Design the spindle that joins a motor's armature to a small collet, at 35,000 rpm and up to 0.044 N·m. Heights are from the lower bearing's lower face, up positive.

- Bearings, 10 mm bore, 5 mm wide: at 0 to 5 and 16 to 21, inner rings pressed on from each end.
- Armature: a 7 mm stub, 13.5 mm long, pressed in from above to a shoulder at 36.
- Collet: 4.9 mm shank, its tail at -6. Its cone, 15 degrees a side, is 6 mm across at -19.
- Nut: M8 x 0.75, its upper end at -10.3, drawn up with 0.4 N·m.
- Lock pin, 3 mm: radial at 9. Its end rests 6.6 mm from the axis and moves in to 4.1 mm.
- Surrounding bore: 12 mm below -0.5.

Damp air gets in from below. 3,000 a year.

True running decides how this is made. I turn it from 303 stainless, which cuts cleanly and stands the damp. Thread and collet cone are cut in one chucking. Both 10 mm journals are then ground together on centres, one fitted to that cone and one in the mouth of the upper bore, so that collet, bearings and armature share one axis. They are ground to k5, 10.001 to 10.007 mm, and drawn at the middle of that, 10.004 mm. The rings' bores run from 9.992 to 10 mm, so a plain 10 mm journal could leave a ring with no press at all; k5 gives 0.001 to 0.015 mm. The press takes up some of the bearings' clearance, so I ask for C3 bearings.

Between the journals a 12 mm collar gives each inner ring a 1 mm shoulder. It also takes the lock's 3.3 mm cross hole, and clears the resting pin by 0.6 mm. That hole lies in solid metal between the two end bores. Beyond the journals the shank drops to 9.8 mm, so the bearings slide freely until they reach their seats.

The upper bore is 6.98 mm for the press and 14.5 mm deep, so the armature's shoulder seats before its stub bottoms. The lower bore is 4.97 mm, behind the cone. The weakest section in torsion is the thread relief, 7 mm outside. Tightening the nut with 0.4 N·m puts only about 8 MPa of shear in it.

CAD program (OpenSCAD, mm):

```openscad
// Spindle. z = 0 is its lower end, which is -19 in the brief.
// NOSE_BEARINGS_Z, FAN_Z, LOCK_Z and SPINDLE_Z count from another level, -2 in the brief.

$fn = 96;

BEARING_W = 5;
NOSE_BEARINGS_Z = [2, 18];
STUB_D = 7;
FAN_Z = 38;
LOCK_Z = 11;
SPINDLE_D = 10.004;  // journals: the middle of k5, 10.001 to 10.007, for the inner rings' press
SPINDLE_Z = -17;
SPINDLE_BORE = 4.97;
SPINDLE_M = 8;
SPINDLE_THREAD = 10;
SPINDLE_RELIEF = 1.5;
LOCK_HOLE = 3.3;
SPINDLE_SHANK = 9.8;
SPINDLE_COLLAR = 12;
SPINDLE_DEPTH = 14.5;
STUB_BORE = STUB_D - 0.02;
COLLET_MOUTH = 6;
COLLET_BACK = 15;

SPINDLE_CONE = (COLLET_MOUTH - SPINDLE_BORE) / 2 / tan(COLLET_BACK);
SPINDLE_L = FAN_Z - SPINDLE_Z;
SPINDLE_LOCK = LOCK_Z - SPINDLE_Z;
COLLAR_ENDS = [NOSE_BEARINGS_Z[0] + BEARING_W - SPINDLE_Z, NOSE_BEARINGS_Z[1] - SPINDLE_Z];
eps = 0.01;

// A solid of revolution about z from [r, z] corners.
module turned(outline) {
    rotate_extrude() polygon(outline);
}

// A round along the spindle's axis.
module axial(d, z0, z1) {
    translate([0, 0, z0]) cylinder(d = d, h = z1 - z0);
}

module spindle() {
    m = SPINDLE_M / 2;
    shank = SPINDLE_SHANK / 2;
    bore = SPINDLE_BORE / 2;
    stub = STUB_BORE / 2;
    low = COLLAR_ENDS[0];
    high = COLLAR_ENDS[1];
    relief = SPINDLE_THREAD - SPINDLE_RELIEF;

    difference() {
        union() {
            turned([
                [COLLET_MOUTH / 2, 0], [m - 0.4, 0], [m, 0.4], [m, relief],
                [m - 0.5, relief], [m - 0.5, SPINDLE_THREAD], [shank, SPINDLE_THREAD],
                [shank, SPINDLE_L], [stub, SPINDLE_L],
                [stub, SPINDLE_L - SPINDLE_DEPTH], [0, SPINDLE_L - SPINDLE_DEPTH],
                [0, SPINDLE_DEPTH], [bore, SPINDLE_DEPTH], [bore, SPINDLE_CONE]
            ]);
            axial(SPINDLE_D, low - BEARING_W, high + BEARING_W);  // a journal on each side of the collar
            axial(SPINDLE_COLLAR, low, high);
        }
        translate([0, 0, SPINDLE_LOCK])
            rotate([90, 0, 0])
                cylinder(d = LOCK_HOLE, h = SPINDLE_COLLAR + 2 * eps, center = true);
    }
}

spindle();
```
